In a clamp for tubes and flask necks, this jaw swings on a hinge and closes on a vessel. The hinge axis is the datum; forward is toward the vessel.

- It straddles a fixed jaw 10.4 mm wide and turns on a 3 mm rivet through both.
- It swings 27.5 degrees, from 5 degrees inward of parallel.
- A 5 mm bolt is hinged in the fixed jaw, 26 mm forward of the datum and 9 mm from it toward that jaw. It passes through this jaw 24 to 25 mm forward, measured along the jaw, and tilts up to 7 degrees against it. A wing nut with a 10 mm hub presses on the outside with up to 200 N. A spring of 6.6 mm outside diameter presses on the inside.
- The vessel is 12 to 30 mm across, centred 63 mm forward, with a 2 mm soft lining. The pressure on it reaches 82 N.
- Wiping with water and ethanol must not harm it. Yearly need: 30,000.

The jaw has to bridge a 10.4 mm neighbour, so its channel has a 5.5 mm inside radius: 11 mm between the ears, with 0.3 mm of play a side. It is pressed from 1.5 mm S355, open along the pull of the tool.

The hinge hole is 3.2 mm and lies 8 mm from the channel's axis, in ears with rounded corners. The channel becomes a rib toward the front and carries the bending between nut and pad.

A slot 6 mm long and 5.4 mm wide lets the bolt through. The width guides it with 0.2 mm a side; the extra length lets it tilt. The rib's crown round the slot gives the nut its seat outside and the spring its seat inside.

The pad is 27 mm wide with a V notch 28 mm long and 4 mm deep, its bottom 63 mm forward, so the vessel is held on two lines and cannot roll out. Holes and slot are pierced after forming, then the jaw is plated.

The model, in CadQuery:

```python
"""Moving jaw.

The origin lies on the rib's axis; the hinge axis runs along z through x = 0, y = 8.
Forward, to the vessel, is -x; the fixed jaw lies toward +y.
"""

import cadquery as cq

JAW_T, JAW_BEND_R, RIB_BLEND = 1.5, 4, 1.5
SHANK_D = 7
SHANK_PLAY, JAW_PLAY = 0.2, 0.3  # a side: a 7 mm shank in the fixed jaw's channel, and the fixed jaw between these ears
FIXED_R = SHANK_D / 2 + SHANK_PLAY  # inside the ribs
MOVING_R = FIXED_R + JAW_T + JAW_PLAY
PAD_W, PAD_CORNER = 27, 1.5
TIP_X, APEX_X, PAD_END_X, ARM_X, EAR_X, TAIL_X = -86, -63, -41, -37, -9, 10
LAND_Y, NOTCH_L, NOTCH_H = 4.5, 28, 4  # shut, the lined notches leave a circle of 9.4
NOSE_X, NOSE_Y = -49, 8  # the rib runs out in an arc about this point
THROAT_R = 4
FORM_H, FORM_MARGIN = 22, 10  # the pressing before it is trimmed
MOVING_PIVOT, MOVING_FLANGE, MOVING_EAR, MOVING_CORNERS = 8, 5.5, 16, (6, 10)
PIVOT_D = 3
RIVET_PLAY = 0.2
SLOT_X, SLOT_L, SLOT_W, SLOT_R = -24.6, 6, 5.4, 2


def pad_line(start, end):
    """The corners of the pad's inner face: land, V notch, land."""
    return [(start, LAND_Y), (APEX_X - NOTCH_L / 2, LAND_Y), (APEX_X, LAND_Y - NOTCH_H), (APEX_X + NOTCH_L / 2, LAND_Y), (end, LAND_Y)]


def rib_section(r, height):
    """The rib's round-bottomed section, where its nose begins."""
    return (
        cq.Workplane("YZ", origin=(NOSE_X, 0, 0))
        .moveTo(height, -r)
        .lineTo(0, -r)
        .threePointArc((-r, 0), (0, r))
        .lineTo(height, r)
        .close()
    )


def jaw_form(rib_r, grow=0):
    """The solid that fills a jaw's inner face, or a face that lies grow outside it."""
    start, end, r = TIP_X - FORM_MARGIN, TAIL_X + FORM_MARGIN, rib_r + grow
    nose = rib_section(r, NOSE_Y).revolve(90, (NOSE_Y, 0, 0), (NOSE_Y, -1, 0))
    rib = nose.union(rib_section(r, FORM_H).extrude(end - NOSE_X))

    points = pad_line(start, ARM_X) + [
        (ARM_X + FORM_H - LAND_Y, FORM_H),
        (end, FORM_H),
        (end, FORM_H + FORM_MARGIN),
        (start, FORM_H + FORM_MARGIN),
        (start, LAND_Y),
    ]
    outline = (
        cq.Sketch()
        .polygon(points)
        .vertices("not(<X or >X)")
        .fillet(JAW_BEND_R)
        .reset()
        .wires()
        .val()
    )
    form = cq.Workplane("XY").newObject([outline]).toPending()
    if grow:
        form = form.offset2D(grow)
    form = form.extrude(PAD_W, both=True)
    if grow:  # keep the ends flush with the rib
        form = form.intersect(
            cq.Workplane("XY", origin=((start + end) / 2, 0, 0)).box(end - start, 4 * FORM_H, 4 * PAD_W)
        )

    # the blend follows the whole tangent seam from its straight length on the ramp
    ramp = (ARM_X + (FORM_H - LAND_Y) / 2, (FORM_H + LAND_Y) / 2, r)
    return (
        form.union(rib)
        .edges(cq.selectors.NearestToPointSelector(ramp))
        .fillet(RIB_BLEND + JAW_T - grow)
    )


def jaw(rib_r, pivot, flange, ear, ear_r, tail_r):
    """A pressed jaw: a V pad, and a round rib that deepens into a channel with two ears."""
    neck, back = rib_r + 2 * JAW_T + RIB_BLEND, -rib_r - 2 * JAW_T
    plan = (
        cq.Workplane("XZ")
        .polyline([(TIP_X, -PAD_W / 2), (PAD_END_X, -PAD_W / 2), (ARM_X, -neck), (TAIL_X, -neck),
                   (TAIL_X, neck), (ARM_X, neck), (PAD_END_X, PAD_W / 2), (TIP_X, PAD_W / 2)])
        .close()
        .extrude(FORM_H, both=True)
        .edges("|Y")
        .filter(lambda e: e.Center().x < ARM_X - 1)
        .fillet(PAD_CORNER)
    )
    side = (
        cq.Workplane("XY")
        .polyline([(TIP_X, back), (TAIL_X, back), (TAIL_X, ear), (EAR_X, ear), (EAR_X, flange), (TIP_X, flange)])
        .close()
        .extrude(PAD_W, both=True)
    )
    for corner, radius in (((EAR_X, flange), THROAT_R), ((EAR_X, ear), ear_r), ((TAIL_X, ear), tail_r)):
        side = side.edges("|Z").edges(cq.selectors.NearestToPointSelector((*corner, 0))).fillet(radius)
    pin = cq.Workplane("XY").center(0, pivot).circle((PIVOT_D + RIVET_PLAY) / 2).extrude(PAD_W, both=True)
    return jaw_form(rib_r, JAW_T).cut(jaw_form(rib_r)).intersect(plan).intersect(side).cut(pin)


# the slot for the bolt
slot = (
    cq.Workplane("XZ")
    .center(SLOT_X, 0)
    .rect(SLOT_L, SLOT_W)
    .extrude(MOVING_R + 2 * JAW_T)
    .edges("|Y")
    .fillet(SLOT_R)
)

result = jaw(MOVING_R, MOVING_PIVOT, MOVING_FLANGE, MOVING_EAR, *MOVING_CORNERS).cut(slot)
```
